Design the shaft that joins two hand cranks to the worm of a chain-driven pipe-cutting carriage.

- Datum: the middle of the gear block, distances along the shaft both ways.
- Bearings: lined bushes of 10 bore, from 15 to 21 on each side.
- Worm: bore 10, between the bushes, with a 3 mm cross hole at 10.6 on one side.
- Cranks: hubs of 10 bore from 110 to 120 on each side, cross holes of 3 at 115. They stand half a turn apart.
- Torque: 0.7 N m in normal cutting, at up to 91 rpm.
- A hand may lean on either grip with 50 N, 146 from the datum.
- Open to rain and grit; the bushes want a smooth journal.

Every neighbour has a 10 mm bore, so one plain diameter does for all of them: 9.95 mm over 242 mm, without a shoulder. Bright bar can then be ground centreless from end to end, and worm and cranks slide on from the ends.

Bending decides the strength, not torque. A 50 N lean puts 6,400 N mm on the shaft at the near bush, and 5,100 at the worm's cross hole, the weakest section: over 47 mm³ that is 108 MPa, comfortable for C45.

Three 3 mm cross holes, at -115, 10.6 and 115, take pins through the hubs. All three lie in one plane, so they are drilled in one clamping; a through hole serves a crank turned by 180° just as well.

The ends stand 1 mm beyond the crank hubs and carry 0.6 mm chamfers, which lead the shaft into the bushes without scraping their lining. The crank holes pass through the bushes too, and sharp edges would scrape the lining: a 90° countersink, 4 mm wide, breaks them on both sides by at least 0.2 mm. The worm's hole stays plain, as the bushes come on after the worm and never pass it. Zinc plating would protect the long exposed lengths, but it is too soft for the journals: it wears off in the bushes, and the bare steel then rusts and roughens. The shaft is hard-chromed instead, 0.02 mm thick: the steel is ground to 9.91 mm, and the chrome on it to the 9.95 mm of the model. The holes are drilled and countersunk before plating, as hard chrome would chip under the drill.

The part in CadQuery (millimetres):

```python
"""Worm shaft."""

import cadquery as cq

PLAY = 0.05  # running fits; comes off the shaft
PIN_D = 3
CRANK_SINK_D = 4  # countersinks of the crank holes, which pass through the bushes
WORM_PIN_AT = 10.6
SHAFT_D = 10
SHAFT_END = 121
CRANK_Y = 110
CRANK_HUB_L = 10

CRANK_PIN_AT = CRANK_HUB_L / 2
SHAFT_HOLES = [(0, z) for z in (-CRANK_Y - CRANK_PIN_AT, WORM_PIN_AT, CRANK_Y + CRANK_PIN_AT)]


def crank_sink(side, end):
    """The 90 degree countersink at one mouth of a crank hole; its point is narrower than the hole, and cuts only its edge."""
    mouth_r, point_r = (CRANK_SINK_D + PLAY) / 2, PIN_D / 4
    mouth = cq.Vector(side * SHAFT_D / 2, 0, end * (CRANK_Y + CRANK_PIN_AT))
    return cq.Solid.makeCone(mouth_r, point_r, mouth_r - point_r, mouth, cq.Vector(-side, 0, 0))


shaft = (
    cq.Workplane("XY")
    .circle((SHAFT_D - PLAY) / 2)  # the size over the hard chrome, which is 0.02 thick
    .extrude(SHAFT_END, both=True)
    .faces("|Z")
    .edges()
    .chamfer(0.6)
    .copyWorkplane(cq.Workplane("YZ", origin=(SHAFT_D / 2, 0, 0)))
    .pushPoints(SHAFT_HOLES)
    .hole(PIN_D)
)

# Both mouths of each crank hole
for end in (-1, 1):
    for side in (1, -1):
        shaft = shaft.cut(crank_sink(side, end))

result = shaft
```
